- Holds the upper ends of two vertical guide rods, on which a robot's drive wheel springs up and down.
- Datum: top of the 4 mm floor plate, midway between the rods; y runs through both rods.
- Rods: 12 mm, at y = ±36, shoulders 80 mm above the datum. Each ends in a 9 mm spigot, 3 mm long, with an M6 thread inside.
- The sliding carriage sets the rods' exact pitch; this part must not fight it.
- Carriage: 30 mm wide, 100 mm long, rising to 37 mm above the datum through an opening that ends at y = ±54.
- M6 bolts come up through the plate at x = ±11, y = ±78. Nobody can hold a nut above.
- Load: springs push up with 22 to 44 N per rod; with the wheel hard on its stops, 160 N per rod.
- Room: 120 mm high, 30 mm to each side in x, except for the wheel's brake. It rides on the carriage, starts 16.5 mm from the rods' plane on the wheel's side, and rises to 23 mm above the datum, within y = ±42.
- Indoors, some disinfectant mist. 2,000 a year.

The rods need a stiff seat 80 mm up, with the carriage free to move beneath it. A hat folded from one strip does this without welding: 4 mm S235, 40 mm wide, laser cut, folded and zinc plated.

The legs stand 116 mm apart inside, 8 mm clear of each end of the carriage and at least 16 mm clear of the brake. At 160 N per rod, 24 mm from the leg's middle, the top sees 3.8 N m. Across the rod hole that is 3,840 / (30.9 × 4² / 6) = 47 MPa, far below yield.

One spigot sits in a 9.1 mm hole. The other has a slot 1 mm longer along y, so the carriage sets the pitch before the screws are tightened. The sheet is 1 mm thicker than the spigots are long, so a washer clamps the sheet and not the spigot.

The feet have 8.7 mm holes for pressed-in M6 nuts, and the bolts are driven from below.

The part in OpenSCAD (millimetres):

```openscad
// Upper bridge.

$fn = 96;
eps = 0.01;

SIDES = [-1, 1];

// Four spots, x and y to each side of a middle.
function corners(x, y, about = [0, 0]) =
    [for (sx = SIDES, sy = SIDES) about + [sx * x, sy * y]];

CLINCH_6 = 8.7;  // hole
ROD_Y = 36;
ROD_SPIGOT = 9;
ROD_PLAY = 0.1;
ROD_SLOT = 1;
BRIDGE_T = 4;
BRIDGE_W = 40;
BRIDGE_HALF = 62;
BRIDGE_END = 88;
UPPER_BRIDGE_H = 84;
BRIDGE_BOLTS = corners(11, 78);

function way(a, b) = (b - a) / norm(b - a);
function left(a, b) = [-way(a, b).y, way(a, b).x];

// Arc of one bend at b, on the face that lies "off" to the left of the points.
function bend(a, b, c, t, radius, off) =
    let (
        l0 = left(a, b),
        l1 = left(b, c),
        turn = sign(cross(l0, l1)),
        reach = turn > 0 ? radius + t : -radius,
        centre = b + reach * (l0 + l1) / (1 + l0 * l1),
        r = abs(reach - off),
        start = atan2(l0.y, l0.x),
        sweep = turn * acos(l0 * l1),
        steps = ceil($fn * abs(sweep) / 360)
    )
    [for (i = [0 : steps])
        let (angle = start + sweep * i / steps)
        centre - turn * r * [cos(angle), sin(angle)]];

function face(points, t, radius, off) =
    let (n = len(points))
    [
        points[0] + off * left(points[0], points[1]),
        for (k = [1 : n - 2])
            each bend(points[k - 1], points[k], points[k + 1], t, radius, off),
        points[n - 1] + off * left(points[n - 2], points[n - 1])
    ];

// Section of a bent sheet. The points run along one face, and the metal lies to their left.
module bent(points, t, radius) {
    near = face(points, t, radius, 0);
    far = face(points, t, radius, t);
    polygon(concat(near, [for (i = [len(far) - 1 : -1 : 0]) far[i]]));
}

module holes(spots, d, height) {
    for (p = spots)
        translate([p.x, p.y, -eps])
            cylinder(d = d, h = height + 2 * eps);
}

// The rod at master_y is located by a hole, and the other by a slot.
module bridge_hat(height, master_y) {
    leg = BRIDGE_HALF - BRIDGE_T;
    top = height - BRIDGE_T;
    seat = ROD_SPIGOT + ROD_PLAY;

    difference() {
        rotate([90, 0, 90])
            linear_extrude(BRIDGE_W, center = true)
                bent([[-BRIDGE_END, 0], [-leg, 0], [-leg, top],
                      [leg, top], [leg, 0], [BRIDGE_END, 0]], BRIDGE_T, BRIDGE_T);

        holes([[0, master_y]], seat, height);
        hull()
            holes([for (s = SIDES) [0, -master_y + s * ROD_SLOT / 2]], seat, height);
    }
}

difference() {
    bridge_hat(UPPER_BRIDGE_H, ROD_Y);
    holes(BRIDGE_BOLTS, CLINCH_6, UPPER_BRIDGE_H);
}
```
